At the far end of a robot's forearm, a thin tube must connect to the housing of the first wrist joint. The joint has to come off for service; the tube's own connection may be permanent.

Measured from the mouth of the housing's socket, positive toward the tube:
- Socket: Ø65 H7, 9.5 mm deep. Holes for eight M3 countersunk screws lie at −4.75 mm, from 22.5° in steps of 45°. A slot for a Ø3 pin lies at 0°, −3 mm.
- Tube: aluminium, Ø74 outside, from +1.5 mm, bored Ø70.6 for 26 mm.
- Loads: 50 N m bending and 35 N m twisting.
- Four leads with plugs pass through; keep Ø45 free.

Volume: 400 a year.

One side must unscrew and the other need not, so the piece is a screwed spigot in front and a glued lap behind, turned from thick 6061-T6 tube.

The spigot is Ø64.98, a close fit in the socket. Its wall is 6.5 mm, which gives the eight M3 threads ample depth and holds the pin. In bending the worst screw sees 2 × 50 / (8 × 0.0325) = 385 N, and twisting adds about 135 N, which M3 carries.

The lap is Ø70.4 × 25 and leaves 0.1 mm for epoxy. Its peak shear in bending is 4 × 50,000 / (π × 70.4² × 25) = 0.5 MPa. There the wall drops to 2.7 mm, since it needs no threads.

A Ø74 collar, 1.5 mm thick, stops the tube and matches its outside. The narrowest passage is Ø52.

CAD program (build123d, mm):

```python
"""Forearm end."""

import math
from dataclasses import dataclass
from build123d import *

JOINT_GAP = 0.5  # between a housing and what it turns
TUBE_BOND = 0.2
EDGE = 0.5  # lead-in chamfer
TRACK_UNDER = 0.1
PITCH = {2: 0.4, 2.5: 0.45, 3: 0.5, 4: 0.7, 5: 0.8, 6: 1, 8: 1.25}
TAP_DRILL = {2: 1.6, 2.5: 2.05, 3: 2.5, 4: 3.3, 5: 4.2, 6: 5, 8: 6.8}
SUNK = 0.25  # countersunk heads lie this far under the face


class Joint:
    """Sizes of a robot joint, in the joint's own frame: z runs from its output to its cap, x along its branch.
    The forearm end has its own: z = 0 is the mouth of the housing's socket, and z runs toward the tube."""
    blend = 4  # between barrel and branch
    bead, bead_high = 1, 7  # the rim under the cap
    band_t, ledge, stock = 2, 2, 1.5
    ring_n, ring_turn = 8, 22.5  # screws between modules
    gasket_t, gasket_gap = 2.5, 1.7  # foam, squeezed by a third
    slide_t, washer_t = 1.8, 0.5
    cap_wall, cap_boss, cap_rib, cap_grip, cap_crown, cap_skirt = 2.5, 8.6, 2.5, 3, 1.5, 2
    bearing_w, pilot, shield_t, clamp_t = 7, 2, 6.5, 2.5
    flex_wall, flex_sunk, air = 0.6, 1, 0.6
    collar_h, seal_lip, plate_play, wave_press = 3, 1.5, 0.1, 0.3
    brim_gland = 2, 1.15  # wide, deep
    slots, poles = 18, 16
    code_t, code_gap, reader_t, set_l = 3.5, 1, 1.2, 6
    steady_w, cup_wall = 4, 1.5  # the output tube's bearing and its cup
    bush_seat, bush_lip = 3, 2
    board_t, post, stud, post_af = 1.6, 15, 6, 5.5
    grommet_lip, grommet_groove, grommet_tight = 1.5, 1.5, 0.3

    def __init__(self):
        self.r = self.od / 2
        self.seat_d = self.band_d - 2 * self.band_t
        self.bore_r = self.socket_d / 2 - self.ledge
        self.spigot_d = self.socket_d - self.socket_fit
        self.flange_z = -self.end - JOINT_GAP - self.band_w  # underside of the output flange
        self.spline_z = -self.end + self.spline_t  # top of the circular spline
        self.nose_z = -self.end - self.nose_l
        self.hub_z = self.nose_z - 0.5  # floor of the output flange's recess for the nose
        self.track = self.journal - TRACK_UNDER
        self.race_z = self.spline_z + 1  # underside of the outer race
        self.seat_z = self.race_z + self.race_t + self.brim_t  # the reducer's seat
        self.plate_z = self.seat_z + self.plate_t  # floor of the bearing plate's seat
        self.front_z = self.plate_z + self.collar_h - self.bearing_w  # underside of the front bearing
        self.wave_z = self.front_z - self.wave_h
        self.stack_z = self.plate_z + 2 + self.winding
        self.stack_top = self.stack_z + self.stack
        self.deck_z = self.stack_top + self.winding + 1.5 + self.pilot  # seat of the end shield
        self.ring_z = min(self.seat_z + self.ring_t, self.deck_z)
        self.clamp_z = self.deck_z + self.shield_t  # top of the end shield and of the rear bearing
        self.rear_z = self.clamp_z - self.bearing_w
        self.brake_z = self.clamp_z + self.clamp_t
        self.flats_z = self.brake_z + 1.2
        self.code_z = self.brake_z + self.brake_h + 0.5
        self.reader_z = self.code_z + self.code_t + self.code_gap
        self.slow_z = self.reader_z + self.reader_t + self.code_gap  # underside of the output code ring
        self.steady_z = self.slow_z + self.code_t + 0.5
        self.tube_low, self.tube_top = self.flange_z - self.bush_seat, self.steady_z + self.steady_w
        self.cup_z = self.tube_top - 2  # where the cup's screws bear
        self.board_z = self.clamp_z + self.standoff
        self.boss_z = self.board_z + self.board_t + self.post
        self.shield_bore = self.stator_d - 2 * self.shoulder
        self.seam = Plane(origin=(0, 0, self.seam_z), x_dir=polar_xz(self.seam_slope), z_dir=polar_xz(self.seam_slope + 90))
        self.socket = Location(Plane(origin=(self.branch, 0, 0), x_dir=(0, 0, 1), z_dir=(1, 0, 0)))
        self.offset = self.end + JOINT_GAP + self.branch  # to the next housing's middle


class Small(Joint):
    """Axes 4 to 6."""
    name = "Small"
    od, wall, end = 78, 3.5, 46.5
    branch, branch_d = 53, 76
    band_d, band_w, band_bore, socket_d = 77, 9.5, 71.5, 65
    socket_fit = 0.02  # H7/h6
    seam_z, seam_slope = 40, 20
    cap_top, cap_d, cap_edge = 75, 74, 5.5
    post_r, post_turn = 30, 60  # cap screws
    bead_high = 4
    ring_m, ring_l, key_d, key_l, key_in = 3, 10, 3, 8, 5
    gear, gear_d, gear_pcd, gear_n, gear_m, gear_l = 14, 70, 64, 8, 3, 20  # hat-type strain wave unit
    race_d, race_bore, race_t, brim_t = 55, 38, 12.5, 2
    spline_d, spline_t, spline_pcd, spline_m, spline_l = 50, 6, 44, 3, 20
    flex_d, brim_bore, cam_d = 36, 48, 25
    stator_d, stack, winding, gap_d, rotor_bore, rim, shoulder = 50, 8, 4, 35, 26, 1.6, 0.6  # frameless motor 50 x 8
    journal, bearing_d, shaft_bore, flats, waist = 20, 32, 15, 17.5, None  # bearings 6804
    clip_t, clip_groove, clip_slot, clip_lug, clip_b, clip_gap = 1.2, 19, 1.3, 4, 2.6, 3.6  # DIN 471
    wave_bore, wave_t, wave_h = 26.4, 0.4, 1.6
    seal_d, seal_w, nose_seal_d = 28, 4, 26
    nose_l, nose_lead = 5.5, 2.2  # the shaft past the housing's end, and how far under size its tip is: DIN 3760
    brim_ring, spline_ring, spline_gland = (52, 1.5), (37.1, 0.6), (0.8, 0.45)  # O-rings: bore, cord; groove: wide, deep
    plate_d, plate_t, plate_hub = 56.5, 7, 33
    ring_t, inner_d, deck_pcd, eased = 30, None, 57, 0
    shield_d, slot_w, slot_x, trough = 69, 13, 18.5, None
    brake_d, brake_h, brake_pcd, brake_m, brake_l = 46, 15, 40, 2.5, 25
    code_d, tube_d, tube_bore, steady_bore, steady_d = 33, 14, 11, 17, 23  # bearing 6703
    standoff, board_d, grip_x, grip_mouth, motor_gate = 35, 69, 27, 9, (28.5, -14.5, -27)
    grommet_hole, grommet_d = 12, 16
    wire, signal, phase, lane = 1.8, 2.2, 1.4, 2.5  # cable diameters and their pitch
    rated, peak = 14, 36  # N m: the gear's limits; the motor could give 17 and 49


def polar(r, angle):
    return r * math.cos(math.radians(angle)), r * math.sin(math.radians(angle))


def polar_xz(angle):
    x, z = polar(1, angle)
    return x, 0, z


S = Small()
FORE_D, FORE_COLLAR = 74, 1.5
FORE_WALL = 2
LAP, SPIGOT_WALL, LAP_WALL, LAP_STOCK = 25, (7.5, 6.5), 2.7, 0.6  # bonded ends of the tubes, which are bored for them
DOWN = (Align.CENTER, Align.CENTER, Align.MAX)


@dataclass
class Holes:
    """Like holes. Each place stands on the face, with its z pointing out of it."""
    places: list
    d: float  # as drilled or reamed
    depth: float
    through: bool = False
    thread: float = 0
    thread_depth: float = 0
    bore: tuple = None  # counterbore: diameter, depth
    sink: float = 0  # countersink's diameter
    ream: bool = False


def tapped(places, m, depth, through=False, **more):
    return Holes(list(places), TAP_DRILL[m], depth if through else depth + 3 * PITCH[m], through, m, depth, **more)


def reamed(places, d, depth, through=False):
    return Holes(list(places), d, depth, through, ream=True)


def drill(*sets):
    """Cuts holes in the part that is being built."""
    for h in sets:
        with Locations(*[p * Pos(0, 0, 0.5) for p in h.places]):
            past = 0.5 + (0.5 if h.through else 0)
            Cylinder(h.d / 2, h.depth + past, align=DOWN, mode=Mode.SUBTRACT)
            if h.thread:
                Cylinder(h.thread / 2, h.thread_depth + past, align=DOWN, mode=Mode.SUBTRACT)
            if h.bore:
                Cylinder(h.bore[0] / 2, h.bore[1] + 0.5, align=DOWN, mode=Mode.SUBTRACT)
            if h.sink:
                Cone(0, h.sink / 2 + 0.5, h.sink / 2 + 0.5, align=DOWN, mode=Mode.SUBTRACT)


def radial(r, z, *turns):
    return [Rot(0, 0, a) * Pos(r, 0, z) * Rot(0, 90, 0) for a in turns]


def screw_ring(j, d, face=0):
    """The ring of radial screws of a socket whose mouth is at z = face."""
    return radial(d / 2, face - j.band_w / 2, *[j.ring_turn + 360 * k / j.ring_n for k in range(j.ring_n)])


def spigot_holes(j, face=0, wall=None):
    reach = j.ring_l + SUNK - (j.seat_d - j.socket_d) / 2 + 1.5 * PITCH[j.ring_m]
    return dict(ring=tapped(screw_ring(j, j.spigot_d, face), j.ring_m, wall or reach, bool(wall)),
                key=reamed(radial(j.socket_d / 2, face - j.key_d, 0), j.key_d - 0.02, wall or j.key_in + 0.5, bool(wall)))


def steps(z, *runs):
    """Corner points (radius, z) of a stepped diameter that starts at z; each run is (diameter, where it ends)."""
    points = []
    for d, end in runs:
        points += [(d / 2, z), (d / 2, end)]
        z = end
    return points


def section(outside, inside=None, edge=EDGE):
    """Half section of a turned piece from its outside and its bore, both listed upward; square outer corners are chamfered."""
    loop = [Vector(p) for p in outside + (inside or [(0, outside[0][1]), (0, outside[-1][1])])[::-1]]
    points = []
    for a, b, c in zip(loop[-1:] + loop, loop, loop[1:] + loop[:1]):
        come, go = b - a, c - b
        size = min(edge, math.floor(4 * min(come.length, go.length) + 1e-6) / 10)
        if b.X and size >= 0.2 and come.normalized().cross(go.normalized()).Z > 0.999:
            points += [b - come.normalized() * size, b + go.normalized() * size]
        else:
            points.append(b)
    return [(p.X, p.Y) for p in points]


def upright(points):
    """A sketch of r, z points in the XZ plane."""
    return Face(Wire.make_polygon([(r, 0, z) for r, z in points]))


FORE_LAP_D = FORE_D - 2 * FORE_WALL + LAP_STOCK - TUBE_BOND
FORE_COLLAR_AND_LAP = (FORE_D, FORE_COLLAR), (FORE_LAP_D, FORE_COLLAR + LAP)
FORE_END_BORE = (S.socket_d - 2 * SPIGOT_WALL[1], 2), (FORE_LAP_D - 2 * LAP_WALL, FORE_COLLAR + LAP)
FORE_END_SECTION = section(steps(EDGE - S.band_w, (S.spigot_d, 0), *FORE_COLLAR_AND_LAP), steps(EDGE - S.band_w, *FORE_END_BORE), 0.4)
FORE_END_HOLES = spigot_holes(S, wall=SPIGOT_WALL[1])

with BuildPart() as part:
    revolve(upright(FORE_END_SECTION), Axis.Z)
    drill(*FORE_END_HOLES.values())

result = part.part
```
